A telescopic cardan shaft drives a conveyor that can be shifted in height and reach. Design the fork at the conveyor end of its sliding bar. Measure from the joint's centre, along the bar.

The bar is 8 mm square and starts at 8 mm. A spring pin, 3 mm in diameter and 14 mm long, crosses it at 12 mm. The joint's centre block is 8 mm wide between the fork's ears. A cross pin, 4.46 mm in diameter and 15 mm long, passes through block and ears and turns in the ears.

With the shaft pushed together, the outer sleeve comes within 17 mm of the joint's centre. The shaft also passes a guard's notch, so keep the fork within 20 mm across. The joint bends up to about 12° at 77 rpm. At rated torque the drive can load it with 3 N m. It is greased monthly, and we need 800 a year.

The fork must drive through a square, leave the joint free to bend, and end within 17 mm of its centre. It is turned to 16 mm in diameter from C45 and ends at 16 mm. The slot and ears are then milled and the square is broached.

The ears stand 8.2 mm apart, 0.1 mm clear of the block on each side. They are 7 mm wide with rounded tips, and their 4.5 mm eyes let the cross pin turn.

At 3 N m the ears, with their middles 12.1 mm apart, each take 3000 / 12.1 = 248 N. The ear's root is 8 mm from the pin and has a section modulus of 28 mm³: 248 x 8 / 28 = 71 MPa. That is well within C45.

The square hole is 8.1 mm, so the bar slides in, and it engages over 8 mm. It carries the torque; the 3 mm cross hole is for the pin that holds the fork on the bar. The last millimetre of the hub is turned down to 13.5 mm.

The model, in CadQuery:

```python
"""Cardan fork."""

import cadquery as cq

FORK_D = 16
FORK_BLOCK = 8
FORK_GAP = 8.2
FORK_EAR = 3.5
FORK_R = 3
FORK_PIN = 3
FORK_HUB = 16
CARDAN_BAR = 8
CROSS_PIN_D = 4.5
CARDAN_SQUARE, HUB_PIN_Z = CARDAN_BAR + 0.1, 12

ear = FORK_EAR
eye = CROSS_PIN_D

# Round blank with a stepped, chamfered hub end
body = (
    cq.Workplane("XY", origin=(0, 0, -ear))
    .circle(FORK_D / 2)
    .extrude(ear + FORK_HUB - 1)
    .faces(">Z")
    .workplane()
    .circle(13.5 / 2)
    .extrude(1)
    .faces(">Z")
    .edges()
    .chamfer(0.3)
)

# Ears, rounded at their free end
ears = (
    cq.Workplane("XY", origin=(0, 0, -ear))
    .box(2 * FORK_D, 2 * ear, ear + FORK_BLOCK, centered=(True, True, False))
    .edges("|X")
    .edges("<Z")
    .fillet(FORK_R)
)
around_ears = (
    cq.Workplane("XY", origin=(0, 0, -2 * ear))
    .box(2 * FORK_D, 2 * FORK_D, 2 * ear + FORK_BLOCK, centered=(True, True, False))
    .cut(ears)
)
gap = cq.Workplane("XY").box(FORK_GAP, 2 * FORK_D, 2 * FORK_BLOCK)

# Square socket and the holes for the cross pin and the hub pin
socket = (
    cq.Workplane("XY", origin=(0, 0, FORK_BLOCK))
    .rect(CARDAN_SQUARE, CARDAN_SQUARE)
    .extrude(FORK_HUB)
)
eye_hole = cq.Workplane("YZ").circle(eye / 2).extrude(FORK_D, both=True)
hub_pin_hole = (
    cq.Workplane("YZ", origin=(0, 0, HUB_PIN_Z))
    .circle(FORK_PIN / 2)
    .extrude(FORK_D, both=True)
)

result = (
    body.cut(around_ears)
    .cut(gap)
    .cut(eye_hole)
    .cut(socket)
    .cut(hub_pin_hole)
)
```
